Fingers pull a 1U cable drawer open by this grip, sometimes hard against its end stop, at 100 N. It stands on the drawer's flat front, fixed from behind by two M3 x 8 screws 30 mm apart that first pass through 3 mm of sheet, with their axes 10.5 mm above the unit's underside. A door closes 62 mm ahead of the front, cable openings begin 79 mm to either side of the middle, and 1,000 are needed a year.

A plain U of 5 mm rod is enough, bent from cold-heading steel C10C, which takes a tight bend, then powder coated with the threads masked. Its legs stand on the screws' 30 mm spacing, so it is 35 mm wide overall.

The centreline reaches 25 mm from the front. That leaves 22.5 mm behind the bar for a finger, and the outside, at 27.5 mm, stays well clear of the shut door.

At 100 N in the middle of the 30 mm span, taken as simply supported, the bar sees 750 N·mm / 12.3 mm³ = 61 MPa.

Both corners have the same 6 mm centreline radius. The legs stay straight for 19 mm, and each end is tapped M3 to 8 mm depth. After 3 mm of sheet, the screws engage by 5 mm.

The part in CadQuery (millimetres):

```python
"""Drawer handle. It stands on z = 0, the face of the drawer's front, with z toward the hand and y up.
The origin is midway between the screws, 10.5 above the unit's underside."""

import cadquery as cq

ROD = 5
ROD_R = 6
ROD_THREAD = 8
PULL_SPAN, PULL_REACH = 30, 25

width = PULL_SPAN
reach = PULL_REACH

path = (
    cq.Workplane("XZ")
    .moveTo(-width / 2, 0)
    .lineTo(-width / 2, reach - ROD_R)
    .tangentArcPoint((ROD_R, ROD_R))
    .lineTo(width / 2 - ROD_R, reach)
    .tangentArcPoint((ROD_R, -ROD_R))
    .lineTo(width / 2, 0)
)

bow = cq.Workplane("XY").center(-width / 2, 0).circle(ROD / 2).sweep(path)

holes = (
    cq.Workplane("XY")
    .pushPoints([(-width / 2, 0), (width / 2, 0)])
    .circle(3 / 2)
    .extrude(ROD_THREAD)
)

result = bow.cut(holes)
```
